The cover of a round filter can comes off at each service and carries the gas outlet. All sizes are centred on the can's axis.

What it meets:
- A can flange with eight M8 bolts at 45° on a 445 mm circle, tightened to about 5.6 kN each.
- A soft rubber gasket, 6 mm thick, 424 mm bore and 484 mm outside. The flange under it ends at 470 mm.
- A steel outlet pipe, 114.3 mm outside, which passes through the middle, runs on 20 mm below and is joined gas-tight for good.

What it bears: 50 kPa gauge from inside without taking a set; oily air up to 80 °C.

One fitter lifts it off by hand together with the 1.5 kg pipe, so the pair should stay under 10 kg. We build 300 a year.

A flat plate seals on a flat gasket and needs no forming, so the lid is laser cut in one go, with its holes.

Pressure sets the thickness. Taken as a solid disc held at the bolt circle, 5 mm plate sees 1.24 x 0.05 x 222.5² / 25 = 123 MPa. The middle hole can double that to about 245 MPa, though the welded pipe stiffens its edge. Mild steel with a yield of 235 MPa would have no margin, so I take S355. The bolts also bend the edge over the soft gasket, which is one more reason for it.

The lid is 470 mm across, like the flange, and presses the gasket over a 23 mm land. Bolt holes are 9 mm and leave 8 mm of edge. The 114.7 mm centre hole gives the pipe 0.4 mm of play for welding. The plate weighs 6.4 kg, about 8 kg with its pipe.

The part in CadQuery (millimetres):

```python
"""Lid."""

import cadquery as cq

PLATE_T = 5
FIT_UP = 0.4  # play on the diameter of welded joints; the kerf offset is set to suit each lot of pipes
PIPE_D = 114.3
LID_D, LID_PCD, LID_HOLE, LID_BOLTS = 470, 445, 9, 8
PIPE_HOLE = PIPE_D + FIT_UP

result = (
    cq.Workplane("XY")
    .circle(LID_D / 2)
    .circle(PIPE_HOLE / 2)
    .polarArray(LID_PCD / 2, 0, 360, LID_BOLTS)
    .circle(LID_HOLE / 2)
    .extrude(PLATE_T)
)
```
